Six pairs of nested compression springs keep a gripper closed. Each pair stands between the cylinder's aluminium roof and a pocket in the moving piston, and needs support at the roof.

- Outer spring: 24 outside, 18.4 inside.
- Inner spring: 17.5 outside, 13.5 inside.
- From the roof's face, on which both springs must bear level, to the pocket's floor: 74 shut, 49 open.
- The roof may be recessed up to 2 deep and 25 across at each pair.
- The pair presses with up to 445 N, 10 million times, and its steel ends must not dig into the aluminium.
- The inner spring must neither buckle nor rub on the outer one.
- It is fitted from below, before the springs, in greased air.

We need 3,600 a year.

Two jobs meet here: to spread the springs' ends over soft aluminium, and to keep the inner spring straight. A flanged pin does both, turned from free-cutting steel bar and zinc-plated.

The flange is 24 across, so both springs stand on it. It is 1.5 thick and sinks into the roof, which puts the bearing face level with it. On the aluminium the load is only 445 / 366 mm² = 1.2 MPa.

The pin is 13 in diameter, which leaves 0.25 a side in the inner spring: close enough to stop buckling, loose enough for the coils to move. It is 40 long. When the piston comes up to 49, 9 mm remain free below the tip. A 1 mm chamfer there leads the spring on. A 9 mm bore runs right through.

The part in CadQuery (millimetres):

```python
"""Spring guide. The origin lies in the face on which the springs bear."""

import cadquery as cq

LEAD_IN, SMALL_LEAD_IN = 0.5, 0.3
GUIDE_D, GUIDE_BORE, GUIDE_LENGTH = 13, 9, 40
GUIDE_FLANGE_D = 24
GUIDE_FLANGE = 1.5

flange = (
    cq.Workplane("XY")
    .circle(GUIDE_FLANGE_D / 2)
    .extrude(GUIDE_FLANGE)
    .edges(">Z")
    .chamfer(SMALL_LEAD_IN)
)

guide = (
    cq.Workplane("XY")
    .circle(GUIDE_D / 2)
    .extrude(-GUIDE_LENGTH)
    .edges("<Z")
    .chamfer(2 * LEAD_IN)
    .union(flange)
    .faces(">Z")
    .workplane(origin=(0, 0, 0))
    .hole(GUIDE_BORE)
)

result = guide
```
